A radio pedal has a steel base with an open toe, 80 mm wide and 57.5 mm high. This part closes it and holds the transmitter, whose 2.4 GHz signal must get out through it.

Datum: the base's toe face, mid-plane and underside; x to the right seen from ahead, y up, z outward.

- M3 × 5 screws, heads 5.7 mm, into threads at x ±29.5, y 29.
- Board 44 × 30 × 1.6 mm, centred at x 0, y 37.5, its outer face at z 10.1. Two 2.2 mm tapping screws from behind at x ±18.5, y 32.
- On the board: a 3 mm lamp at (-17.5, 26) and a 3.5 mm button at (-11, 37.5).
- A snap-in rocker switch at (-22, 14.5): cut-out 19.8 × 13.3 mm, wall 2 to 3 mm, 17 mm deep behind the face.

The treadle leaves 83 mm of width and 30 mm ahead of the base. Expect sparks, dust and kicks. 3,000 a year.

Steel would screen the antenna, so the cap is plastic. Sparks call for a flame-retardant grade, and I choose ABS V0, injection moulded.

The switch sets the depth. The cap is 21 mm deep at the bottom, and its front leans back 5.5 degrees. At the switch's height that leaves 19.6 mm, enough for its 17 mm. The wall is 2.5 mm, in the middle of the switch's snap range and even all round. Sides have 1.5 degrees of draft.

The fixing screws are short, so they sit at the bottom of two 6.5 mm wells with floors 1.6 mm thick. That leaves 3.4 mm of screw for the base's threads, and the heads are out of reach of a kick.

Two 5 mm bosses reach back from the front wall to the board, with 1.7 mm pilot holes. All openings face along the pull, so a plain two-plate mould makes the part.

CAD program (CadQuery, mm):

```python
"""Toe cap."""

from math import radians, tan
import cadquery as cq

CLEAR = {2: 2.2, 3: 3.4, 4: 4.5, 6: 6.5}  # through holes, by thread
DRAFT = 1.5
ROOT_R = 0.6
CAP_W, CAP_H, CAP_DEPTH, CAP_LEAN, CAP_ROUND, CAP_EDGE, CAP_WALL = 79, 57, 21, 5.5, 6, 3, 2.5
CAP_SCREWS, WELL_D, WELL_FLOOR = [(x, 29) for x in (-29.5, 29.5)], 6.5, 1.6
ROCKER_X, ROCKER_Y, ROCKER_HOLE = -22, 14.5, (19.8, 13.3)  # cut-out of a 21 x 15 rocker switch in a wall of 2 to 3 mm
BOARD_T = 1.6
BOARD_Y = 37.5
BOARD_Z = 8.5
BOARD_SCREWS = [(x, -5.5) for x in (-18.5, 18.5)]
BOARD_BOSS_D, BOARD_PILOT_D, BOARD_PILOT_DEPTH = 5, 1.7, 5.6  # for 2.2 tapping screws
LAMP_AT = (-17.5, -11.5)
BUTTON_AT = (-11, 0)
BUTTON_D = 3.5


def slope(angle):
    return tan(radians(angle))


def cones(points, bottom_r, top_r, height):
    """Upright cones standing on the points."""
    cone = cq.Solid.makeCone(bottom_r, top_r, height)
    return cq.Workplane("XY").pushPoints(points).eachpoint(lambda loc: cone.moved(loc), True)


def cap_front(y):
    return CAP_DEPTH - y * slope(CAP_LEAN)


def cap_form(inset=0):
    """The toe cap as a solid block, or what lies a wall's thickness inside it."""
    half, lean, low, high = CAP_W / 2 - inset, CAP_DEPTH * slope(DRAFT), inset, CAP_H - inset
    front = [(y, cap_front(y) - inset) for y in (high - lean, low + lean)]
    across = (
        cq.Workplane("XZ")
        .polyline([(-half, 0), (half, 0), (half - lean, CAP_DEPTH), (lean - half, CAP_DEPTH)])
        .close()
        .extrude(-CAP_H)
    )
    return (
        cq.Workplane("YZ")
        .polyline([(low, 0), (high, 0), *front])
        .close()
        .extrude(CAP_W, both=True)
        .edges("|X")
        .edges("not <Z")
        .fillet(CAP_ROUND - inset)
        .intersect(across)
        .faces("<X or >X")
        .edges("not <Z")
        .fillet(CAP_EDGE - inset)
        # screw wells
        .cut(cones(CAP_SCREWS, WELL_D / 2 + inset * 0.8, WELL_D / 2 + inset * 0.8 + 0.4, CAP_DEPTH))
    )


bosses = [(x, BOARD_Y + y, BOARD_Z + BOARD_T) for x, y in BOARD_SCREWS]

# the hollow, less the board's bosses
room = cap_form(CAP_WALL).cut(
    cones(bosses, BOARD_BOSS_D / 2, BOARD_BOSS_D / 2 + 0.3, CAP_DEPTH - BOARD_Z)
)
ceiling = room.faces("%PLANE").faces(">Z").val()
room = room.newObject([edge for wire in ceiling.innerWires() for edge in wire.Edges()]).fillet(ROOT_R)

# floors of the wells
floors = (
    cq.Workplane("XY")
    .pushPoints(CAP_SCREWS)
    .circle(WELL_D / 2 + 1)
    .circle(CLEAR[3] / 2)
    .extrude(WELL_FLOOR)
)

openings = (
    cq.Workplane("XY", origin=(0, 0, BOARD_Z))
    .moveTo(ROCKER_X, ROCKER_Y - CAP_WALL / 2 * slope(CAP_LEAN))
    .rect(*ROCKER_HOLE)
    .moveTo(LAMP_AT[0], BOARD_Y + LAMP_AT[1])
    .circle(1.6)
    .moveTo(BUTTON_AT[0], BOARD_Y + BUTTON_AT[1])
    .circle(BUTTON_D / 2 + 0.4)
    .extrude(CAP_DEPTH)
)

cap = (
    cap_form()
    .cut(room)
    .union(floors)
    .cut(cones(bosses, BOARD_PILOT_D / 2 + 0.06, BOARD_PILOT_D / 2, BOARD_PILOT_DEPTH))
    .cut(openings)
)

result = cap
```
